- The piston rod of a grapple's cylinder: 115 stroke, 22 MPa.
- Datum: the axis of the rod eye, a steel sleeve of 65 outside diameter that crosses the rod at a right angle and is joined to it for good.
- Piston: 48 long, with its rod-side face 222 from the datum. From that face inward it has a 32 seat with an O-ring, then an M30 × 2 thread.
- Gland: seals and guide for a 40 rod. With the rod fully in, its outer face is 45 from the datum and its wiper reaches about 1 further.
- Loads: 85 kN push and 57 kN pull. Fully out, the cylinder is 445 between pins.
- Grit and rain on the exposed length.
- 150 a year.

Hard-chromed C45 bar is sold ground to 40 f7, ready for the seals, so only the two ends are machined.

At 40 mm the push gives 85,000 / 1,257 = 68 MPa. Even if the whole 445 between pins were bare rod, its elastic buckling load would be 1,290 kN.

The piston end steps down to a 31.95 seat, which centres the piston and carries its O-ring, and then to the M30 × 2 thread. The shoulder at 222 takes the push. Between seat and thread a groove of 27 diameter gives the threading tool its run-out. It is the weakest section in pull: 57,000 / 573 = 100 MPa.

At the eye the chrome is turned off, down to 39.6, since chrome spoils a weld. The bare part begins 41.5 from the datum, 3.5 outside the gland with the rod fully in, so the wiper stays on chrome. The end is milled to a 65 mm saddle that fits the eye.

CAD program (FreeCAD, mm):

```python
"""Rod, along z with its piston end down; the datum, the axis of the rod eye, runs along x at z = 330."""

import FreeCAD as App
import Part
from FreeCAD import Vector

RETRACTED = 330
LEAD = 1  # lead-in chamfer
CYL_D = 90
ROD_D = 40
EYE_D = 65
CAP_FACE = 60
THREAD_RELIEF = 4.15
PISTON_L = 48
ROD_THREAD, ROD_THREAD_L, ROD_SEAT_D, ROD_SEAT_L = 30, 26, 32, 17  # M30 x 2
ROD_BARE_D, ROD_BARE_L = ROD_D - 0.4, 9  # the chrome is turned off where the eye is welded on
ROD_SHOULDER = CAP_FACE + PISTON_L


def half_section(outside):
    """The section of a turned piece, from its outside as (diameter, z), with z rising."""
    points = [Vector(d / 2, 0, z) for d, z in outside]
    points += [Vector(0, 0, outside[-1][1]), Vector(0, 0, outside[0][1])]
    return Part.Face(Part.makePolygon(points + points[:1]))


def shaft(d, z0, z1, c0=LEAD, c1=LEAD):
    """A diameter from z0 to z1 with chamfered ends."""
    start = [(d - 2 * c0, z0), (d, z0 + c0)] if c0 else [(d, z0)]
    end = [(d, z1 - c1), (d - 2 * c1, z1)] if c1 else [(d, z1)]
    return start + end


ROD_TIP = ROD_SHOULDER - ROD_SEAT_L - THREAD_RELIEF - ROD_THREAD_L
ROD_BARE_FROM = RETRACTED - EYE_D / 2 - ROD_BARE_L
# the bare end runs up to the axis of the eye, and the eye cuts it to length
ROD = (shaft(ROD_THREAD, ROD_TIP, ROD_TIP + ROD_THREAD_L, 1.5, 0)
       + shaft(ROD_THREAD - 3, ROD_TIP + ROD_THREAD_L, ROD_SHOULDER - ROD_SEAT_L, 0, 0)
       + [(ROD_THREAD, ROD_SHOULDER - ROD_SEAT_L)]
       + shaft(ROD_SEAT_D - 0.05, ROD_SHOULDER - ROD_SEAT_L + 2, ROD_SHOULDER, 0, 0)
       + shaft(ROD_D, ROD_SHOULDER, ROD_BARE_FROM, c1=0.2) + [(ROD_BARE_D, RETRACTED)])

part = half_section(ROD).revolve(Vector(0, 0, 0), Vector(0, 0, 1), 360)
eye = Part.makeCylinder(EYE_D / 2, CYL_D, Vector(-CYL_D / 2, 0, RETRACTED), Vector(1, 0, 0))

result = part.cut(eye)
Part.show(result)
```
